The forearm of a lifting arm hangs from a swivel on a square post. Between the swivel's spindle and the post we need an end piece that is welded to the post and can be unbolted from the spindle.

Datum is the swivel axis and the spindle's lower face. The spindle ends in a Ø106 flange, 18 mm thick, with a central spigot Ø39.96 x 5 mm pointing down. Six M8 x 30 screws come through it from above on a 76 mm circle. The post is 50 mm square tube with a 4 mm wall, centred on the axis, and its lower end is closed by the forearm. The handle's two cheek plates are later welded flat on opposite sides of the post; their upper edges there lie 44 mm below the datum.

Forearm, tool and panel bend this joint with about 580 N·m. It will be seen at eye level. Forty a year.

Since the piece is welded on one face and bolted on the other, it needs enough depth to keep the two apart. It is a disc of mild steel S235, Ø96 x 40 mm, turned from bar.

The most loaded screw pulls with about 5 kN (580 N·m / (6 x 0.038 m / 2)). M8 x 30 less the 18 mm flange leaves 12 mm of engagement, so the threads are 15 mm deep and end well above the weld. They are tapped after welding.

A Ø40 recess takes the spigot. It is 6 mm deep for a 5 mm spigot, so the two flat faces meet first. From there a Ø20 bore runs through to the post. Without it, the last weld would close hot air into the tube.

The diameter leaves a ledge all round the 50 mm tube for the weld fillet. The cheeks begin 4 mm under the cap, so the fillet's legs are kept to 4 mm. With its throat of 2.8 mm the bending stresses it to about 62 N/mm² (580 000 N·mm / (4/3 x 50² x 2.8 mm³)), which S235 bears easily. The cap is painted black, with its upper face, recess and threads masked: the spigot has only 0.04 mm of play, less than a coat of paint takes up.

The model, in CadQuery:

```python
"""Post cap. z = 0 is the face welded to the post; the spindle's lower face lies on z = 40."""

from math import radians, tan
import cadquery as cq

PITCH = {8: 1.25}
BREAK = 0.6  # lead-in chamfer on every turned edge
VENT_D = 12
FORE_SCREW_R = 38
SPIGOT = (40, 5)
POST_CAP = (96, 40)


def blind_hole(*steps):
    """Steps (diameter, depth) from the mouth down; it ends in the drill's point."""
    side = [(0, 0)]
    for d, depth in steps:
        side += [(d / 2, side[-1][1]), (d / 2, -depth)]
    side.append((0, -depth - d / 2 / tan(radians(59))))
    return cq.Workplane("XZ").polyline(side).close().revolve(360, (0, 0), (0, 1))


def tapped_hole(d, depth):
    """A blind thread, with its tap drill three pitches deeper."""
    return blind_hole((d, depth), (round(d - PITCH[d], 1), depth + 3 * PITCH[d]))


seat_z = POST_CAP[1] - SPIGOT[1] - 1

body = (
    cq.Workplane("XY")
    .circle(POST_CAP[0] / 2)
    .circle((VENT_D + 8) / 2)
    .extrude(POST_CAP[1])
    .cut(cq.Workplane("XY", origin=(0, 0, seat_z)).circle(SPIGOT[0] / 2).extrude(SPIGOT[1] + 1))
)

# every turned edge but the inner corner of the spigot's seat
body = (
    body.edges("%CIRCLE")
    .filter(lambda e: abs(e.Center().z - seat_z) > 0.01 or e.radius() < SPIGOT[0] / 2 - 0.01)
    .chamfer(BREAK)
)

screw_holes = (
    cq.Workplane("XY", origin=(0, 0, POST_CAP[1]))
    .polarArray(FORE_SCREW_R, 0, 360, 6)
    .eachpoint(tapped_hole(8, 15).val(), True)
)

result = body.cut(screw_holes)
```
